A gel imager lights its samples from two LED boards, each with red, green and blue LEDs. This part holds the three colour filters over one board.

- The board is 132 x 30 mm and 1.6 mm thick, with live tracks on its face. The colours sit on its long centre line, at -30, 0 and +30 mm from the middle.
- Each filter is 25 mm across and 3.5 mm thick. Keep 22 mm of it open, and leave 1.5 mm between board and filter for the LEDs.
- No colour may reach a neighbour's filter.
- Two M3 x 12 screws, 48 mm either side of the middle, pass through this part and the board. Board, bracket and nut take 4.6 mm of their length.
- Leave the board's ends free for its socket.
- Dry, dark cabinet at 15 to 30 °C.
- 1,200 a year.

Three filters must sit close over a live board without sharing light. I mill the cell from black ABS: it lies straight on the tracks, where a metal cell could short them, and black walls soak up stray light.

The block is 106 x 30 x 6 mm. It leaves 13 mm of the board free at each end for the socket. Each pocket is 25.2 mm across and 5 mm deep from the board's side, which leaves 0.1 mm all round the filter. A lip 1 mm thick with a 22 mm opening stops the filter, which is bonded in. The height follows: 1.5 mm for LEDs, 3.5 mm of filter and 1 mm of lip.

Between the pockets stand solid webs, 4.8 mm at their thinnest, so that each colour can leave only through its own filter. All pockets and both 3.4 mm screw holes are cut from one side, in one clamping.

The model, in build123d:

```python
"""Filter cell. It lies on a colour board, and shuts each colour's LEDs in behind their own filter."""

from build123d import *

SIDES = (-1, 1)
ON_Z = (Align.CENTER, Align.CENTER, Align.MIN)
M3_CLEAR = 3.4
LAMP_PITCH = 116
COLOUR_PITCH = 96
COLOUR_X = {"Red": -30, "Green": 0, "Blue": 30}
CELL, CELL_SEAT, CELL_CLEAR, COLOUR_FILTER = (106, 30, 6), 5, 22, (25, 3.5)
LAMP_HOLES, COLOUR_HOLES = [[Pos(s * pitch / 2) for s in SIDES] for pitch in (LAMP_PITCH, COLOUR_PITCH)]


def bores(places, d, depth, above=0):
    """Holes down the shanks of fasteners."""
    return [p * Pos(Z=-depth) * Solid.make_cylinder(d / 2, depth + above) for p in places]


seats = [Pos(x) for x in COLOUR_X.values()]
with BuildPart() as part:
    Box(*CELL, align=ON_Z)
    add(bores(seats, CELL_CLEAR, 0, CELL[2]) + bores(seats, COLOUR_FILTER[0] + 0.2, 0, CELL_SEAT) + bores(COLOUR_HOLES, M3_CLEAR, 0, CELL[2]), mode=Mode.SUBTRACT)

result = part.part
```
